- Covers the wiring side of two connectors and a battery board, under the steel plate from which a welding arm hangs.
- Datum: the middle of the covered area, z down from the plate. The flat area runs from x = -70 to 85 and y = -125 to 125. The plate is 22 thick.
- Connector openings are 35 wide in y: one 82 long at y = -65, one 65 long at y = -18.
- The board is 72 × 92, centred at y = 52, on 10 mm posts.
- An M6 earth screw with its cable lug stands on the plate at x = -46, y = 20. It is 11 across and 8 high, and the lug points toward +y, to y = 36.
- Wires loop down to about z = 75 and leave as one 24 mm harness toward +y at z = 60, through a rubber grommet for a 32 mm hole.
- A cable chain sweeps past below z = 260.
- Dust and some spatter; no load. It comes off when batteries are changed.
- 20 a year.

At 20 a year a mould makes no sense, and a folded sheet box would need welded corners. Sintered nylon gives a closed hood in one piece, with its screw columns built in, and it can't short the battery board.

Outside it is 120 × 220 × 110, with 3.5 mm walls and a 4 mm floor. The cavity, 113 × 213, clears the board, the earth screw and both openings, and leaves about 30 mm under the wire loops. Edges are rounded 8 mm below and 11 mm at the corners. The cavity's own lower edge is sharp, so the nylon thins to 2 mm there, which is enough for a hood without load.

Four columns of 18 mm stand in the corners. A screw as long as the box is deep would be awkward, so each column has an 11 mm well that stops 15 mm from the plate. An M5 × 30 then clamps 15 mm of nylon and has 15 mm left for the plate. The 32 mm hole for the grommet is in the +y wall at z = 60, straight in the harness's way.

That hole is open to the rim, as a slot 32 mm wide from z = 60 up to the plate. The harness is wired to the connectors inside, and a closed hole would leave 44 mm of wall between grommet and plate, so that the box couldn't come off for the batteries. With the slot it drops away and leaves harness and grommet hanging.

A loose nylon tongue fills the slot between grommet and plate, against dust and spatter. It is a piece of its own, asked of the harness's designer: 38 wide, 50 long and 8 thick, with a groove 4 wide and 3.2 deep down each side to grip the wall. Its lower end is hollowed to a radius of 19.5, centred 60 below its upper end, to fit round the grommet's 38 mm flange. It sits on the grommet while the box slides up over both.

The model, in CadQuery:

```python
"""Plug box. Covers the arm's plugs and the battery board."""

import cadquery as cq

CLEAR = {3: 3.4, 4: 4.5, 5: 5.5, 6: 6.6, 8: 9, 10: 11, 12: 13.5, 16: 17.5, 20: 22}  # clearance holes, ISO 273
PLUG_BOX = (120, 220, 110)
PLUG_BOX_SCREWS = [(x, y) for x in (-49, 49) for y in (-99, 99)]
UP = (True, True, False)

a, b, h = PLUG_BOX

cavity = (
    cq.Workplane("XY")
    .box(a - 7, b - 7, h - 4, centered=UP)
    .edges("|Z")
    .fillet(8)
    .cut(cq.Workplane("XY").pushPoints(PLUG_BOX_SCREWS).circle(9).extrude(h))
)

box = (
    cq.Workplane("XY")
    .box(a, b, h, centered=UP)
    .edges("|Z")
    .fillet(11)
    .faces(">Z")
    .edges()
    .fillet(8)
    .cut(cavity)
    .faces(">Z")
    .workplane(origin=(0, 0, h))
    .pushPoints(PLUG_BOX_SCREWS)
    .cboreHole(CLEAR[5], 11, h - 15)
)

# the grommet's slot, open to the rim so that the box comes off past the harness
slot = cq.Workplane("XZ", origin=(0, b / 2, 0)).slot2D(2 * 60 + 32, 32, 90).extrude(5)

result = box.cut(slot)
```
